Design the fixed body of a vertical belt axis. Datum: motor axis height (y down), centre plane (x left, seen from the front), back face (z forward).

- Carriage behind: M4 threads at x ±31.3, y 103.5 and 188.5; 4 mm pins at x 0, same heights.
- NEMA 23 motor behind, at x 12: pilot 38.1, M4 on 47.14 square.
- 15 mm rail: centre x −17.5, base z 12, M4 at y 7, 67, 127, 187.
- M4 for idler (x −3.5 and 27.5, y 220), pulley bracket (x 29.7, y ±14.5) and 10 mm thick end blocks (x ±30.5, y −26 and 255).
- Home switch: M3 at x 29, y 25 and 43; lead between them, in a bush for a 6.6 mm hole.
- End caps: M5 at x ±40, z 21 and 38.
- Air bracket, left side: M4 at y −20 and 0, z 29.5.
- Moving ears sweep past beyond z 50. Their saddle runs inside the body: x ±34.5 from z 38, widening from z 42.2 to ±39.5 at z 44.7.

It carries 6 kg, up to 179 mm ahead of the back. The 660 mm bridge beam can share stock. 300 a year.

Most neighbours bolt to one floor and the ears pass in front, so the body is an open trough, 90 mm wide and 49 mm deep, 1 mm short of the ears. Sharing its section with the beam makes a die worthwhile: 6063-T6, sawn to 291 mm, which ends flush with the outer faces of the end blocks.

The floor is 9 mm thick, so M4 threads hold in it and the carriage screws can be sunk 4.5 mm. The hanging load gives 59 N × 179 mm = 10.6 N m; over 85 mm between screw rows that is 62 N a screw.

The upper pin hole is round, 4.03 mm, and sets the height. On a 4 m6 pin that leaves about 0.02 mm, and two milled parts can differ by more over 85 mm, so with two round holes some bodies wouldn't go on their carriage. The lower hole is therefore a slot 4.03 mm wide and 6 mm long, along y, which still keeps the body upright.

An extruded face isn't straight enough for a rail. The rail pad comes with 0.5 mm of stock and is milled to z 12, with a shoulder 2.5 mm high to push the rail against. The same routing cuts the 38.2 mm pilot bore and clears the pad where the end blocks stand. Screw ports for the end caps are part of the section.

The model, in FreeCAD:

```python
"""Z body, drawn lying on its back: UP here is the brief's forward, REAR its down and RIGHT its left."""

import FreeCAD as App
import Part
from FreeCAD import Vector
from math import ceil, sqrt

LEFT, REAR, FRONT = Vector(-1, 0, 0), Vector(0, 1, 0), Vector(0, -1, 0)
UP, DOWN = Vector(0, 0, 1), Vector(0, 0, -1)
BOTH = (-1, 1)
CLEARANCE = {3: 3.4, 4: 4.5, 5: 5.5, 6: 6.6, 8: 9}
COUNTERBORE = (8, 4.5)
SLIP = 0.03
DOWEL_RUN = 2  # the lower dowel stands in a slot that is so much longer than wide
DIE_CORNER = 0.4
COLUMN_Y = 634
BEAM_Z = 589
BODY_HALF, BODY_DEPTH, BODY_WALL, BODY_GROOVES, BODY_GROOVE = 45, 49, 4.5, (25.5, 43), 1.2
FLOOR, RAIL_SEAT, SHOULDER = 9, 12, (2, 2.5)  # the rail is pushed against the shoulder beside its seat
BODY_PORTS = [(s * 40, z) for s in BOTH for z in (21, 38)]
EAR_X = 42.5
EAR_TOP = 67
MOTOR_HOLES = 47.14
PILOT_BORE = 38.2
PILOT_CHAMFER = 0.5
BELT_X = 12
BELT_PITCH = 3
BRACKET_FIX = (17.7, 14.5)
IDLER_SLOT_X = 15.5
IDLER_SLOT_Y = 1
ANCHOR_LENGTH = 50
ANCHOR_BACK = 31
END_FIX = 30.5
HOME_END, IDLER_GAP = -15, 12  # the saddle's near end at home, and the idler beyond its far end
SWITCH_X, SWITCH_AHEAD, SWITCH_FIX, LEAD_HOLE = 29, 19, 9, 6.6


class Guide:
    """A profile rail with its blocks."""

    def __init__(self, width, screw, block_width):
        self.width, self.screw, self.block_width = width, screw, block_width


class Buffer:
    """An end stop: its block's thickness and seat, and the lengths of bumper and post."""

    def __init__(self, thick, seat, bumper, post):
        self.thick, self.seat, self.bumper, self.post = thick, seat, bumper, post


HG15 = Guide(width=15, screw=4, block_width=34)  # HGH15CA
RAIL_PITCH = 60
SHORT_BUFFER = Buffer(thick=10, seat=12, bumper=6, post=35)


class Module:
    """Where the pieces of one axis lie along it."""

    def __init__(self, travel, saddle, guide, buffer):
        self.guide, self.buffer = guide, buffer
        far = HOME_END + saddle + travel
        self.idler_y = (far + IDLER_GAP) // BELT_PITCH * BELT_PITCH
        self.ends_y = (HOME_END - buffer.bumper - buffer.thick / 2, far + buffer.bumper + buffer.post + buffer.thick / 2)
        self.switch_y = HOME_END + saddle - ANCHOR_BACK - ANCHOR_LENGTH / 2 - SWITCH_AHEAD
        self.rail_x, self.rail_y = -guide.block_width / 2 - 0.5, (HOME_END + far) / 2
        self.rail_length, self.rail_edge = saddle + travel + 4, self.rail_x - guide.width / 2
        self.pad = (self.rail_edge - SHOULDER[0], self.rail_edge + guide.width + 1.5)
        count = ceil(self.rail_length / RAIL_PITCH)
        self.rail_holes = [(k - (count - 1) / 2) * RAIL_PITCH for k in range(count)]


Z_AXIS = Module(travel=100, saddle=124, guide=HG15, buffer=SHORT_BUFFER)
Z_MOTOR_Z = 735
Z_BACK_Y, Z_MOUNT_X = COLUMN_Y - EAR_TOP, 31.3
Z_SPAN = (Z_AXIS.ends_y[0] - SHORT_BUFFER.thick / 2, Z_AXIS.ends_y[1] + SHORT_BUFFER.thick / 2)
AIR_FIX = (10, -16)
REGULATOR_AT = (521.5, 745)


class Holes:
    """Like holes: where their mouths lie, the way in, and the depth of the full diameter or of the thread."""

    def __init__(self, points, along, d, depth, through=True, bore=None):
        self.points, self.along, self.d, self.depth = points, along, d, depth
        self.through, self.bore = through, bore


def counterbored(depth, along, points):
    return Holes(points, along, CLEARANCE[4], depth, bore=COUNTERBORE)


def tapped(size, depth, along, points, through=False):
    return Holes(points, along, size, depth, through)


def dowelled(size, fit, depth, along, points, through=False):
    return Holes(points, along, round(size + fit, 2), depth, through)


def corners(pitches, x=0, y=0, z=0):
    return [(x + a * pitches[0] / 2, y + b * pitches[1] / 2, z) for a in BOTH for b in BOTH]


def floor_holes(axis):
    """The holes that every module has in its floor"""
    return {
        "rail": tapped(axis.guide.screw, RAIL_SEAT, DOWN, [(axis.rail_x, axis.rail_y + y, RAIL_SEAT) for y in axis.rail_holes], True),
        "motor": tapped(4, RAIL_SEAT, UP, corners((MOTOR_HOLES, MOTOR_HOLES), BELT_X), True),
        "ends": tapped(4, FLOOR, UP, [(s * END_FIX, y, 0) for s in BOTH for y in axis.ends_y], True),
        "idler": tapped(4, FLOOR, DOWN, [(BELT_X + s * IDLER_SLOT_X, axis.idler_y + IDLER_SLOT_Y, FLOOR) for s in BOTH], True),
        "bracket": tapped(4, FLOOR, DOWN, [(BELT_X + BRACKET_FIX[0], s * BRACKET_FIX[1], FLOOR) for s in BOTH], True),
        "switch": tapped(3, FLOOR, DOWN, [(SWITCH_X, axis.switch_y + s * SWITCH_FIX, FLOOR) for s in BOTH], True),
        "lead": Holes([(SWITCH_X, axis.switch_y, 0)], UP, LEAD_HOLE, FLOOR)}


def port_holes(span):
    return {"near ports": tapped(5, 12, REAR, [(x, span[0], z) for x, z in BODY_PORTS]),
            "far ports": tapped(5, 12, FRONT, [(x, span[1], z) for x, z in BODY_PORTS])}


Z_BODY_HOLES = {**floor_holes(Z_AXIS), **port_holes(Z_SPAN),
                "mount": counterbored(FLOOR, DOWN, corners((2 * Z_MOUNT_X, 2 * EAR_X), y=Z_MOTOR_Z - BEAM_Z, z=FLOOR)),
                "dowel": dowelled(4, SLIP, FLOOR, DOWN, [(0, Z_MOTOR_Z - BEAM_Z - EAR_X, FLOOR)], True),
                "air": tapped(4, 6, LEFT, [(BODY_HALF, Z_MOTOR_Z - REGULATOR_AT[1] + s * AIR_FIX[0], Z_BACK_Y - REGULATOR_AT[0] + AIR_FIX[1]) for s in BOTH], True)}


def drill(piece, *sets):
    """Cuts sets of holes in a piece."""
    for holes in sets:
        depth = holes.depth + 0.01 * holes.through
        piece = piece.cut([Part.makeCylinder(holes.d / 2, depth, Vector(*point), holes.along) for point in holes.points])
        if holes.bore:
            piece = piece.cut([Part.makeCylinder(holes.bore[0] / 2, holes.bore[1], Vector(*point), holes.along)
                               for point in holes.points])
    return piece


def block(x, y, z):
    """A box between two values of each of x, y and z."""
    return Part.makeBox(x[1] - x[0], y[1] - y[0], z[1] - z[0], Vector(x[0], y[0], z[0]))


def rounded_face(outline, y):
    """A face at y from (x, z, radius) corners; those with a radius are square."""
    points = [Vector(x, y, z) for x, z, r in outline]
    tips = []
    for k, point in enumerate(points):
        r = outline[k][2]
        back = (points[k - 1] - point).normalize()
        ahead = (points[(k + 1) % len(points)] - point).normalize()
        middle = point + (back + ahead) * (r * (1 - sqrt(0.5)))
        tips.append((point + back * r, middle, point + ahead * r, r))
    edges = []
    for k, (start, middle, end, r) in enumerate(tips):
        edges.append(Part.LineSegment(tips[k - 1][2], start).toShape())
        if r:
            edges.append(Part.Arc(start, middle, end).toShape())
    return Part.Face(Part.Wire(edges))


def rail_pad(axis):
    top = RAIL_SEAT + SHOULDER[1]
    return [(axis.pad[1], FLOOR, 0), (axis.pad[1], RAIL_SEAT, 0), (axis.rail_edge, RAIL_SEAT, 0),
            (axis.rail_edge, top, 0), (axis.pad[0], top, 0), (axis.pad[0], FLOOR, 0)]


def body_section(axis, y):
    """The trough of X and Z."""
    inner = BODY_HALF - BODY_WALL
    g = BODY_GROOVE / 2
    side = [(BODY_HALF, 0, 1.5)]
    for z in BODY_GROOVES:
        side += [(BODY_HALF, z - g, DIE_CORNER), (BODY_HALF - g, z - g, 0),
                 (BODY_HALF - g, z + g, 0), (BODY_HALF, z + g, DIE_CORNER)]
    side += [(BODY_HALF, BODY_DEPTH, 1.5), (inner, BODY_DEPTH, DIE_CORNER)]
    for z in (38, 21):
        side += [(inner, z + 6, 0), (inner - 5, z + 3.5, 0), (inner - 5, z - 3.5, 0), (inner, z - 6, 0)]
    side.append((inner, FLOOR, 0))
    return rounded_face(side + rail_pad(axis) + [(-x, z, r) for x, z, r in reversed(side)], y)


axis = Z_AXIS
span = Z_SPAN
holes = Z_BODY_HOLES
length = span[1] - span[0]

r = PILOT_BORE / 2
body = body_section(axis, span[0]).extrude(REAR * length)
body = body.cut([Part.makeCylinder(2.1, length, Vector(x, span[0], z), REAR) for x, z in BODY_PORTS])
for y in axis.ends_y:  # seats of the end blocks
    body = body.cut(block(axis.pad, (y - axis.buffer.seat / 2, y + axis.buffer.seat / 2), (FLOOR, RAIL_SEAT + SHOULDER[1])))

# NEMA 23 pilot
body = body.cut(Part.makeCylinder(r, FLOOR, Vector(BELT_X, 0, 0)))
body = body.cut(Part.makeCone(r + PILOT_CHAMFER, r, PILOT_CHAMFER, Vector(BELT_X, 0, 0)))
body = drill(body, *holes.values())

# the lower dowel's slot takes up the scatter of their distance
w = holes["dowel"].d / 2
slot_y = Z_MOTOR_Z - BEAM_Z + EAR_X
near, far = slot_y - DOWEL_RUN / 2, slot_y + DOWEL_RUN / 2
slot = Part.Wire([
    Part.LineSegment(Vector(w, near, 0), Vector(w, far, 0)).toShape(),
    Part.Arc(Vector(w, far, 0), Vector(0, far + w, 0), Vector(-w, far, 0)).toShape(),
    Part.LineSegment(Vector(-w, far, 0), Vector(-w, near, 0)).toShape(),
    Part.Arc(Vector(-w, near, 0), Vector(0, near - w, 0), Vector(w, near, 0)).toShape()])
body = body.cut(Part.Face(slot).extrude(UP * FLOOR))

result = body.removeSplitter()
Part.show(result)
```
